We need a cover for the opening ahead of the left wheel of a robot vacuum. It closes the underside flush and also carries the pivot of the wheel's swinging arm.

Measure x outward from the robot's middle, y forward from its centre and z up from the floor. The underside is at z 10 and the recess seats the cover at z 14.4. The recess's corners (x, y) are about (75.7, 65.3), (75.7, 50), (79.7, 24.2), (101.6, 24.2), (101.6, 34.7), (135.5, 34.7), (135.5, 51.1) and (124.1, 65.3). Bosses for 2.6 mm screws stand at (87.5, 60.5) and (84, 29). A chassis ear with a 2.5 mm hole at (113.5, 61.4) has its lower face at z 19; its screw comes from above.

The arm turns on a 4 mm steel pin at y 54, z 21, and its boss fills x 96 to 122.8. Allow 30 N on the pin, fore and aft. The tyre sweeps close behind the edge at y 35. Volume is 50,000 a year.

Cover and pivot are one ABS moulding, so that the arm can be pinned to it on the bench and the whole module fitted from below.

The plate is 2 mm thick with a 1.5 mm rim up to the seat, and lies 0.3 mm inside the recess. Screw heads sink into counterbores. The rim is cut away beside the tyre.

Two cheeks, 3.2 mm thick, stand 0.3 mm clear of the arm's boss and hold the pin in 4.2 mm holes. They widen to about 12 mm at the root. If one cheek took all 30 N, 9 mm above the plate, it would see 30 × 9/(3.2 × 12²/6) = 3.5 MPa.

Both plate screws lie inboard of the cheeks, so the outer cheek could lift the plate. A boss between the cheeks reaches up to the chassis ear and takes the third screw there.

The pin's holes lie across the mould's opening and need two side pins in the tool.

The part in CadQuery (millimetres):

```python
"""Left wheel cover. Here x runs to the robot's right: the cover is drawn at the brief's outward x, then mirrored to minus x."""

import math
import cadquery as cq

DRAFT = 0.5  # on upright walls
SKIN = 2  # covers, bin and roller housing
GATE_SUNK, SUNK_GATE = 0.5, (1.5, 1.3)  # a gate beside another piece lies in a notch; its width and depth
SHUT_OFF = 3  # the lean of an edge at which the halves of a mould shut on each other
PILOT = {2: 1.6, 2.2: 1.75, 2.6: 2.05, 2.9: 2.3}  # cored holes for the tapping screws
CLEAR = {2: 2.2, 2.2: 2.5, 2.5: 2.8, 2.6: 2.9, 2.9: 3.3}
BOSS_D = {2: 4.6, 2.2: 5, 2.6: 5.8, 2.9: 6.2}
UNDER_Z = 10
LEDGE_Z = 14.4
COVER_TOP = UNDER_Z + SKIN
HEAD_Z = 12.4  # floor of the covers' counterbores
PIVOT = (54, 21)
PIVOT_D = 4
CHEEKS, CHEEK_T = (92.5, 123.1), 3.2
CHEEK_SCREW, CHEEK_EAR_Z = (113.5, 61.4), 19  # holds the cover beside the pivot
WHEEL_COVER = [(76, 65), (76, 50), (80, 24.5), (101.3, 24.5), (101.3, 35), (135.2, 35), (135.2, 51), (124, 65)]
WHEEL_COVER_SCREWS = [(87.5, 60.5), (84, 29)]
WHEEL_COVER_GATE = (WHEEL_COVER[0][0] + GATE_SUNK, 54)


def polar(r, angle, centre=(0, 0)):
    return (centre[0] + r * math.cos(math.radians(angle)), centre[1] + r * math.sin(math.radians(angle)))


def level(z):
    return cq.Workplane("XY", origin=(0, 0, z))


def cover_plate(screws):
    """A flush cover of the underside: plate, rim and counterbored screw seats."""
    # two convex pieces that overlap, so the inner corner stays sharp under the draft
    inner = [*WHEEL_COVER[:4], (WHEEL_COVER[3][0], 65)]
    outer = [(90, 35), *WHEEL_COVER[5:], (90, 65)]
    plate = level(LEDGE_Z).polyline(inner).close().extrude(UNDER_Z - LEDGE_Z, taper=1)
    plate = plate.union(level(LEDGE_Z).polyline(outer).close().extrude(UNDER_Z - LEDGE_Z, taper=1))

    seats = level(COVER_TOP).pushPoints(screws).circle(8.4 / 2).extrude(LEDGE_Z - COVER_TOP)
    recess = (
        level(COVER_TOP)
        .polyline(WHEEL_COVER)
        .close()
        .offset2D(-1.5, "intersection")
        .extrude(LEDGE_Z - COVER_TOP)
        .cut(seats)
    )
    heads = level(HEAD_Z).pushPoints(screws).circle(5.6 / 2).extrude(UNDER_Z - 3 - HEAD_Z, taper=-1)
    shanks = level(HEAD_Z).pushPoints(screws).circle(CLEAR[2.6] / 2).extrude(LEDGE_Z - HEAD_Z)
    return plate.cut(recess).cut(heads).cut(shanks)


def cheek(x):
    """A cheek for the pivot: a band round the pivot and a wider foot, drafted on its flat sides."""
    foot, r, foot_r = (PIVOT[0] - 1, UNDER_Z - 2), 4.4, 6.5
    up = math.degrees(math.atan2(PIVOT[1] - foot[1], PIVOT[0] - foot[0]))
    lean = math.degrees(math.acos((foot_r - r) / math.dist(foot, PIVOT)))
    band = (
        cq.Workplane("YZ", origin=(x - 1, 0, 0))
        .moveTo(*polar(foot_r, up - lean, foot))
        .lineTo(*polar(r, up - lean, PIVOT))
        .threePointArc(polar(r, up, PIVOT), polar(r, up + lean, PIVOT))
        .lineTo(*polar(foot_r, up + lean, foot))
        .close()
        .extrude(CHEEK_T + 2)
    )
    blade = level(UNDER_Z).center(x + CHEEK_T / 2, 55).rect(CHEEK_T, 30).extrude(20, taper=DRAFT)
    return band.intersect(blade)


cover = cover_plate(WHEEL_COVER_SCREWS)
cover = cover.cut(
    cq.Workplane("XY", origin=(103, 34, COVER_TOP)).box(133.7 - 103, 6, LEDGE_Z - COVER_TOP, centered=False)
)

# a scallop for the gate, in the edge from the parting face down
cover = cover.cut(
    level(LEDGE_Z).moveTo(*polar(2, 180, WHEEL_COVER_GATE)).circle(2).extrude(-SUNK_GATE[1], taper=SHUT_OFF)
)

# boss for a tapping screw that enters at its top
ear = level(CHEEK_EAR_Z).moveTo(*CHEEK_SCREW)
cover = cover.union(ear.circle(BOSS_D[2.2] / 2).extrude(COVER_TOP - CHEEK_EAR_Z, taper=-DRAFT))
pilot = level(CHEEK_EAR_Z).moveTo(*CHEEK_SCREW).circle(PILOT[2.2] / 2).extrude(-6.5, taper=DRAFT)
cover = cover.cut(pilot)

for x in CHEEKS:
    cover = cover.union(cheek(x))
cover = cover.cut(
    cq.Workplane("YZ", origin=(CHEEKS[0] - 1, 0, 0))
    .moveTo(*PIVOT)
    .circle((PIVOT_D + 0.2) / 2)
    .extrude(CHEEKS[1] - CHEEKS[0] + CHEEK_T + 2)
)

result = cover.mirror("YZ")
```
